Front housing of an indoor drone: it holds a battery and two cameras, and passes wall hits to the frame.

- Datum: y = 0 at the outside of the battery bay's inner wall, pointing forward; z = 0 at mid-height; x = 0 central.
- Battery 56 × 22 × 30, 65 g, at x = −29 to 27, centred on y = 12.8, bottom at z = −15.4. It enters from −x and is changed by hand. Two foam pads, 3 thick and squeezed to 2, lie between its far end and the housing.
- Its XT30 socket (10.2 × 5.2 × 10) faces −x at x = −32, y = 16, z = −20.6.
- Colour camera, 19 square and 9 long, at x = −13, z = 5, with an M2 thread in its top and bottom, 4.5 from its back; thermal camera, 14 square and 21 long, at x = 13, z = 5. Backs at y = 25.6.
- Infrared window, 16 square, back at y = 47.6.
- Two posts: M2 screws at x = ±25.5, z = ±12, in pressed-in inserts 3 across and 3 long, faces at y = 37.6. Each pushes back with 40 N.
- Three 4 mm struts end at y = −1.5: (x, z) = (−22, ±18), (17.5, 12).
- Video transmitter, 18 square, on top.
- 200 a year.

Almost every face has a job, so I make one sintered PA12 piece and drill only the strut seats, which set alignment.

The battery bay is a tunnel with 1 mm walls. It leaves 1.6 mm in depth and 0.8 mm in height for pack tolerance and swelling. Its mouth is flared, and a hole in the far wall lets a finger push the pack out. The latch is an arm 14 mm wide and 2.2 mm thick in the inner wall. It overlaps a centred pack's end by 2.2 mm and bends over 29 mm, so strain is 1.5 × 2.2 × 2.2 / 29² = 0.9%. The piece is built with the latch lying flat.

The colour camera sits in a sleeve with 1.5 mm walls, the thermal one in a longer sleeve whose end carries the window. Open slots let each camera slide in with its lead attached.

Four bosses, 12 mm long, take the post screws, and ribs join them in pairs. Pads spread the outer struts' push into roof and floor.

The part in FreeCAD (millimetres):

```python
"""Camera carrier. The front battery box with sleeves for both cameras"""

import FreeCAD as App
import Part
from FreeCAD import Vector

GLUE_GAP = 0.1  # on the diameter of bonded seats
TUBE_GAP = 0.2  # on the diameter of the carbon tubes' seats, which are drilled out after sintering
PRINT_GAP = 0.15  # a side, where sintered pieces slide
LEAD_IN = 0.3
M2_CLEAR = 2.2
M2_INSERT = 3
OPTICS_X, OPTICS_Z = 13, 5
ROD_X = 22
END_Y = 136
MOUNT_X = 25.5
MOUNT_Z = 12
MOUNT_BOSS = 6
STRUT_D, STRUT_BORE, STRUT_Z, STRUT_SEAT, STRUT_BOSS = 4, 3, 18, 6, 6
STRUT_PAD = 1.5
BOX_W = 60
BOX_H = 44
BOX_WALL = 1
BOX_CORNER = 2
FRONT_PACK_L = 56  # the shorter front pack offsets the cameras' weight
PACK_D = 22
PACK_H = 30
BAY_D, BAY_H = PACK_D + 1.6, PACK_H + 0.8  # room for a pack's tolerance and 5% of swelling
BOX_D = BAY_D + 2 * BOX_WALL
FRONT_MOUTH = 26
FLARE = 1.5
FLARE_L = 3
FINGER_HOLE = 19  # in the far wall, to push the pack out
CUSHION_T = 3
CUSHION_SQUEEZE = 1
LATCH_W, LATCH_L, LATCH_T, LATCH_Z, LATCH_BARB, LATCH_NOSE, LATCH_SLIT = 14, 29, 2.2, -7, 3, 10, 0.8  # it lets go at about 4 N
XT30_W = 10.2
XT30_T = 5.2
XT30_L = 10
FRONT_XT30 = (32, 16)  # x and y of the socket's face; the plug's whole grip stands beyond box and pack
XT30_Z, XT30_RIB = -20.6, 8
CARRIER_D = 12
CAMERA_W = 19
CAMERA_L = 9
CAMERA_WALL = 1.5
THERMAL_W = 14
CAMERA_BACK = BOX_D
WINDOW_W, WINDOW_T, WINDOW_Y = 16, 1, 147
VIDEO_LEADS_X, LEAD_Y, LEAD_SLOT = (-7, 10), CAMERA_BACK + 3, 3  # where the cameras' leads leave
STACK = 17.5  # x of the third strut
SIDES = (1, -1)
MOUNTS = [(sx * MOUNT_X, sz * MOUNT_Z) for sx in SIDES for sz in SIDES]
STRUTS = [(-ROD_X, STRUT_Z), (-ROD_X, -STRUT_Z), (STACK, MOUNT_Z)]  # x and z in a box
FRONT_FACE = END_Y - CARRIER_D - BOX_D
ROOF = BAY_H / 2 + BOX_WALL
PACK_START = BOX_WALL + CUSHION_T - CUSHION_SQUEEZE - BOX_W / 2
X, Y, Z = Vector(1, 0, 0), Vector(0, 1, 0), Vector(0, 0, 1)


def block(x, y, z):
    """A box between the limits x, y and z."""
    return Part.makeBox(*(abs(v[1] - v[0]) for v in (x, y, z)), Vector(min(x), min(y), min(z)))


def rounded_block(x, y, z, r, axis):
    """A box between the limits x, y and z, with its four edges along the axis rounded."""
    box = block(x, y, z)
    return box.makeFillet(r, [e for e in box.Edges if abs(e.Curve.Direction.dot(axis)) > 0.9])


def around(centre, width):
    """The limits of a width about its centre."""
    return centre - width / 2, centre + width / 2


def prism(points, way):
    """A polygon, extruded by the vector way."""
    return Part.Face(Part.makePolygon(points + points[:1])).extrude(way)


def slot(a, b, width, way):
    """A slot between the centres a and b of its round ends, extruded by the vector way."""
    along = (b - a).normalize() * (width / 2)
    side = along.cross(way).normalize() * (width / 2)
    outline = [
        Part.LineSegment(a + side, b + side),
        Part.Arc(b + side, b + along, b - side),
        Part.LineSegment(b - side, a - side),
        Part.Arc(a - side, a - along, a + side),
    ]
    return Part.Face(Part.Wire([e.toShape() for e in outline])).extrude(way)


def bore(mouth, way, d, depth, lead=LEAD_IN):
    """A flat-bottomed hole with a lead-in, as a tool body that enters at the mouth along way."""
    r = d / 2
    return Part.makeCylinder(r, depth, mouth, way).fuse(Part.makeCone(r + lead, r, lead, mouth, way))


def battery_bay(pack_l, mouth, socket_x, socket_y):
    """A tunnel that takes a pack from +x, with a latch in its inner wall and the XT30 socket's sleeve under its mouth."""
    half, top, wall, high, back = BOX_W / 2, BOX_H / 2, BOX_WALL, BAY_H / 2, BOX_D - BOX_WALL
    catch = PACK_START + pack_l
    root, arm = catch - LATCH_L, (LATCH_Z - LATCH_W / 2, LATCH_Z + LATCH_W / 2)
    bay = block((-half, mouth), (0, BOX_D), (-ROOF, top))
    bay = bay.makeFillet(BOX_CORNER, [e for e in bay.Edges if e.CenterOfMass.x < 0.01 - half and e.CenterOfMass.z > top - 0.01])
    bay = bay.fuse([
        block((-half, half), (0, BOX_D), (-ROOF, -high)),
        block((-half, half), (back, BOX_D), (-ROOF, ROOF)),
        # Lips round the mouth carry the lead-in
        block((mouth - FLARE_L, mouth), (-FLARE, 0), (-ROOF, ROOF)),
        block((half - FLARE_L, half), (BOX_D, BOX_D + FLARE), (-ROOF, ROOF)),
        block((half - FLARE_L, half), (0, BOX_D), (-ROOF - FLARE, -ROOF)),
    ]).removeSplitter()
    for tool in (
        block((wall - half, half), (wall, back), (-high, high)),
        block((BOX_CORNER - half, mouth - FLARE_L), (wall, back), (ROOF, top)),
        prism([Vector(mouth - FLARE_L, wall, high), Vector(mouth, wall, high), Vector(mouth, wall, high + FLARE)], Y * BAY_D),
        prism([Vector(half - FLARE_L, wall, -high), Vector(half, wall, -high - FLARE), Vector(half, wall, -high)], Y * BAY_D),
        prism([Vector(mouth - FLARE_L, wall, -high), Vector(mouth, wall - FLARE, -high), Vector(mouth, wall, -high)], Z * BAY_H),
        prism([Vector(half - FLARE_L, back, -high), Vector(half, back, -high), Vector(half, back + FLARE, -high)], Z * BAY_H),
        # A finger pushes the pack out through the far wall; the floor's openings cool it
        rounded_block((-half, wall - half), around(BOX_D / 2, FINGER_HOLE), around(0, FINGER_HOLE), 3, X),
        rounded_block(around(-10, 16), around(BOX_D / 2, 14), (-ROOF, -high), 3, Z),
        rounded_block(around(10, 16), around(BOX_D / 2, 14), (-ROOF, -high), 3, Z),
    ):
        bay = bay.cut(tool)
    # Latch: an arm on a thickened root, whose whole nose is a ramp and the pad that a finger presses
    bay = bay.fuse(block((root - 6, root), (wall - LATCH_T, 0), (-ROOF, arm[1] + LATCH_SLIT)))
    bay = bay.cut(block((root, half), (-FLARE, wall), (arm[0] - LATCH_SLIT, arm[1] + LATCH_SLIT)))
    tip = catch + LATCH_NOSE
    outline = [(root, wall - LATCH_T), (tip, wall - LATCH_T), (tip, 0), (catch + 0.8, wall + LATCH_BARB), (catch, wall + LATCH_BARB), (catch, wall), (root, wall)]
    bay = bay.fuse(prism([Vector(x, y, arm[0]) for x, y in outline], Z * LATCH_W)).removeSplitter()
    # Sleeve for the XT30 socket, on two ribs and with a shoulder behind it
    wide, thick, tail = XT30_W + 2 * GLUE_GAP, XT30_T + 2 * GLUE_GAP, socket_x - XT30_L
    for s in SIDES:
        y = socket_y + s * (wide + wall) / 2 - wall / 2
        outline = [(tail - XT30_RIB, -ROOF), (tail - wall, XT30_Z), (half - wall, XT30_Z), (half - wall, -ROOF)]
        bay = bay.fuse(prism([Vector(x, y, z) for x, z in outline], Y * wall))
    bay = bay.fuse(block((tail - wall, socket_x), around(socket_y, wide + 2 * wall), around(XT30_Z, thick + 2 * wall)))
    bay = bay.cut(block((tail, socket_x), around(socket_y, wide), around(XT30_Z, thick)))
    bay = bay.cut(block((tail - wall, tail), around(socket_y, wide - 2 * wall), around(XT30_Z, thick - 2 * wall)))
    return bay.removeSplitter()


def battery_box(bay, standoff):
    """A bay with three strut sockets toward the axis and four bosses toward its posts."""
    box = bay
    for s in SIDES:  # pads hand the struts' push to roof and floor
        box = box.fuse(block(around(-ROD_X, STRUT_BOSS), (0, 2 * STRUT_PAD), (s * ROOF, s * (STRUT_Z + STRUT_BOSS / 2))))
    box = box.fuse(block(around(STACK, STRUT_BOSS), (-STRUT_PAD, 0), (MOUNT_Z, BOX_H / 2 - BOX_CORNER)))
    for x, z in STRUTS:
        box = box.fuse(Part.makeCylinder(STRUT_BOSS / 2, STRUT_PAD + STRUT_SEAT, Vector(x, 0, z), -Y))
    for (x, z), way in zip(STRUTS, (3 * STRUT_PAD, 3 * STRUT_PAD, 1.2)):  # leads run in the first two
        mouth = Vector(x, -STRUT_PAD - STRUT_SEAT, z)
        box = box.cut(bore(mouth, Y, STRUT_D + TUBE_GAP, STRUT_SEAT))
        box = box.cut(Part.makeCylinder(STRUT_BORE / 2, STRUT_SEAT + way, mouth, Y))
    for x, z in MOUNTS:
        box = box.fuse(Part.makeCylinder(MOUNT_BOSS / 2, standoff, Vector(x, BOX_D, z), Y))
    return box.removeSplitter()


cell = CAMERA_W + 2 * PRINT_GAP
bay = battery_bay(FRONT_PACK_L, FRONT_MOUTH, *FRONT_XT30).mirror(Vector(0, 0, 0), X)
carrier = battery_box(bay, CARRIER_D)
carrier = carrier.cut(block((BOX_CORNER + 3 - FRONT_MOUTH, BOX_W / 2 - BOX_CORNER), (BOX_D - BOX_WALL, BOX_D), (ROOF, BOX_H / 2)))  # way for the video leads and the aerial
carrier = carrier.cut(block((-ROD_X - STRUT_BORE / 2 - 0.5, -ROD_X), (2 * STRUT_PAD, BOX_D / 2), (ROOF + 0.5, BOX_H / 2)))  # and for the lead from the strut
for s in SIDES:  # the cameras' backs lie on the rims of two openings
    carrier = carrier.cut(Part.makeCylinder(THERMAL_W / 2 - 1.5, BOX_WALL, Vector(s * OPTICS_X, CAMERA_BACK, OPTICS_Z), -Y))
carrier = carrier.cut(slot(Vector(3 - STACK, CAMERA_BACK, 2 - MOUNT_Z), Vector(STACK - 3, CAMERA_BACK, 2 - MOUNT_Z), 6, Y * -BOX_WALL))
for s in SIDES:
    carrier = carrier.fuse(block(around(s * MOUNT_X, BOX_WALL), (BOX_D, BOX_D + CARRIER_D), around(0, 2 * MOUNT_Z - M2_INSERT - 1)))
sleeve = cell + 2 * CAMERA_WALL
carrier = carrier.fuse(rounded_block(around(-OPTICS_X, sleeve), (CAMERA_BACK, CAMERA_BACK + CARRIER_D - 1), around(OPTICS_Z, sleeve), CAMERA_WALL, Y))
carrier = carrier.fuse(rounded_block(around(OPTICS_X, WINDOW_W), (CAMERA_BACK, WINDOW_Y - WINDOW_T - FRONT_FACE), around(OPTICS_Z, WINDOW_W), 2, Y))
carrier = carrier.removeSplitter()
depth = (CAMERA_BACK, CAMERA_BACK + 2 * CARRIER_D)
thermal = THERMAL_W + 2 * GLUE_GAP
carrier = carrier.cut(block(around(-OPTICS_X, cell), depth, around(OPTICS_Z, cell)))
carrier = carrier.cut(rounded_block(around(OPTICS_X, thermal), depth, around(OPTICS_Z, thermal), 1.1, Y))
for x, z in MOUNTS:
    carrier = carrier.cut(bore(Vector(x, BOX_D + CARRIER_D, z), -Y, M2_INSERT, CARRIER_D + BOX_WALL, 0.2))
carrier = carrier.cut(Part.makeCylinder(M2_CLEAR / 2, sleeve, Vector(-OPTICS_X, CAMERA_BACK + CAMERA_L / 2, OPTICS_Z - sleeve / 2)))
# Each camera's lead slides in with it, along a slot that is open to the sleeve's mouth
for x in VIDEO_LEADS_X:
    carrier = carrier.cut(slot(Vector(x, LEAD_Y, OPTICS_Z), Vector(x, LEAD_Y + 2 * CARRIER_D, OPTICS_Z), LEAD_SLOT, Z * cell))

result = carrier.removeSplitter()
Part.show(result)
```
